A service opening in the back of a welding robot's turret needs a cover that also lets two cables out. Take the opening's centre as datum, x across and z up. The opening is 124 x 48 mm. Round it is a milled face, flat for at least 84 mm each side and 40 mm up and down, with M4 threads at x = -70, 1 and 72, z = ±33. A 1 mm gasket goes between.

A 14 mm welding cable leaves at x = -4 and a 12 mm gas hose at x = -34, both at z = 0. Each has a short M20x1.5 gland, 23 mm across flats, with 5 mm of thread. The cables tug at the glands whenever the arm moves. Spatter and dust, IP54. Yearly need: 500.

The glands decide the thickness. They have 5 mm of thread, so a 5 mm plate uses all of it, a little over three turns, and needs no lock nuts inside the turret. Thinner sheet would hold fewer turns against the tug of the cables.

The plate is mild steel S235, laser-cut to 158 x 80 mm with 6 mm corners. The two M20 holes are then drilled and tapped, and the plate is powder-coated with these threads plugged, since the coat would keep the glands out. The glands sit 30 mm apart, which leaves over 3 mm even between their corners. Six 4.5 mm holes match the threads, each with at least 4.7 mm of metal to the edge. The plate overlaps the opening by 16 mm above and below, enough for gasket and screws, and stays inside the milled face.

The model, in CadQuery:

```python
"""Turret hatch, lying flat: y is the brief's z, the opening's centre is at x = -40, y = 246, and the outer face is z = 0."""

import cadquery as cq


def grid(us, vs):
    return [(u, v) for u in us for v in vs]


CLEAR = {3: 3.4, 4: 4.5, 5: 5.5, 6: 6.6, 8: 9, 10: 11}
HATCH = (-118, 40, 206, 286)
HATCH_TAPS = grid((-110, -39, 32), (213, 279))

THICK_SHEET = 5
HATCH_GLANDS = grid((-44, -74), (246,))  # current; gas with control
thickness = THICK_SHEET

u0, u1, v0, v1 = HATCH

result = (
    cq.Workplane("XY")
    .box(u1 - u0, v1 - v0, thickness, centered=False)
    .translate((u0, v0, 0))
    .edges("|Z")
    .fillet(6)
    .faces(">Z")
    .workplane(origin=(0, 0, 0))
    .pushPoints(HATCH_TAPS)
    .hole(CLEAR[4])
    .pushPoints(HATCH_GLANDS)
    .hole(20)
)
```
